- Job: the long side of a small tracked robot's frame. It carries a driven wheel at one end and an idler at the other. 10,000 a year, the same part for left and right.
- Datum: the plate's centre. Drive axis at +66.5 mm, idler axis at −66.5 mm, both on the centreline.
- Gearmotor, on the inner face: 7 mm bush standing out 2.5 mm, two M3 screws 8.5 mm above and below the axis. It must slide 1.8 mm toward the centre and 3 mm away. An adapter outside has lips 10.8 mm high and 5 mm wide that guide it.
- Idler bearing: 10.8 mm square plug with crush ribs for an 11 mm socket; M4 screws 9.5 mm either side of it.
- Frame brackets: centred at ±38 mm, M4 screws 9.5 mm either side of each centre.
- Users bolt on parts of a system with M4 holes at 9.5 mm.
- Load: 12 N of track tension on each wheel, 21 mm outside the plate's middle.
- Presses take 180 mm. Indoor use.

Every fixed point falls on a 9.5 mm grid except the gearmotor's screws, so I make a plain perforated plate and alter one end.

- **Grid:** 17 by 3 holes of 4.2 mm, 161.3 × 28.3 × 4 mm. It fits the press, and the outline is 0.2 mm under whole grid steps so that plates can lie side by side.
- **Sockets:** an 11 mm square on each axis. One holds the idler's bearing, the other guides the adapter.
- **Motor end:** two 3.4 mm wide slots replace the grid holes above and below the axis. A round relief lets the 7 mm bush travel the full 3 mm outward, past the edge of the square.
- **Strength:** 12 N × 21 mm = 252 N mm. Through square and slots 10.5 mm of height remains, so the stress is 252/28 = 9 MPa, low for ABS.

Moulded in ABS, parted at half thickness, with a core pin for each hole and no slides.

The part in FreeCAD (millimetres):

```python
"""Side plate."""

import FreeCAD as App
import Part
from FreeCAD import Vector

GRID = 9.5
PLATE_GAP = 0.2  # plates are this much under a whole number of grid steps
PLATE_W = 3 * GRID - PLATE_GAP
PLATE_T, PLATE_CORNER, PLATE_EDGE = 4, 3.5, 0.5
HOLE, HOLE_CHAMFER = 4.2, 0.4  # for M4
SQUARE = 11
SIDE_HOLES = 17
TAKE_UP_IN, TAKE_UP_OUT = 1.8, 3
MOTOR_SCREW_PITCH = 17
MOTOR_SCREW_HOLE = 3.4
ADAPTER_PILOT = 7.1
PAIR = (-1, 1)


def mouths(part, diameter):
    """The rims of all round holes of that diameter."""
    return [e for e in part.Edges if isinstance(e.Curve, Part.Circle) and abs(e.Curve.Radius - diameter / 2) < 0.001]


def slot(x1, x2, y, diameter):
    """A cutter for a slot along x, with its end centres at x1 and x2."""
    r, z = diameter / 2, -PLATE_T
    outline = Part.Wire([
        Part.LineSegment(Vector(x1, y - r, z), Vector(x2, y - r, z)).toShape(),
        Part.Arc(Vector(x2, y - r, z), Vector(x2 + r, y, z), Vector(x2, y + r, z)).toShape(),
        Part.LineSegment(Vector(x2, y + r, z), Vector(x1, y + r, z)).toShape(),
        Part.Arc(Vector(x1, y + r, z), Vector(x1 - r, y, z), Vector(x1, y - r, z)).toShape(),
    ])
    return Part.Face(outline).extrude(Vector(0, 0, 2 * PLATE_T))


holes = SIDE_HOLES
motor_slots = True

squares = [(holes - 3) / 2 * GRID * way for way in PAIR]
grid = [((column - (holes - 1) / 2) * GRID, row * GRID) for column in range(holes) for row in (-1, 0, 1)]
slotted = [max(squares)] if motor_slots else []

length = holes * GRID - PLATE_GAP
plate = Part.makeBox(length, PLATE_W, PLATE_T, Vector(-length / 2, -PLATE_W / 2, -PLATE_T / 2))
plate = plate.makeFillet(PLATE_CORNER, [e for e in plate.Edges if abs(e.CenterOfMass.z) < 0.001])
plate = plate.makeFillet(PLATE_EDGE, [e for e in plate.Edges if abs(e.CenterOfMass.z) > PLATE_T / 2 - 0.001])

plate = plate.cut([
    Part.makeCylinder(HOLE / 2, 2 * PLATE_T, Vector(x, y, -PLATE_T))
    for x, y in grid if x not in (slotted if y else squares)
])
plate = plate.makeChamfer(HOLE_CHAMFER, mouths(plate, HOLE))

for x in squares:
    plate = plate.cut(Part.makeBox(SQUARE, SQUARE, 2 * PLATE_T, Vector(x - SQUARE / 2, -SQUARE / 2, -PLATE_T)))

for x in slotted:  # over and under the drive axle for the gearbox's screws, with a relief for its bush
    for way in PAIR:
        plate = plate.cut(slot(x - TAKE_UP_IN, x + TAKE_UP_OUT, way * MOTOR_SCREW_PITCH / 2, MOTOR_SCREW_HOLE))
    plate = plate.cut(Part.makeCylinder(ADAPTER_PILOT / 2, 2 * PLATE_T, Vector(x + TAKE_UP_OUT, 0, -PLATE_T)))

result = plate
Part.show(result)
```
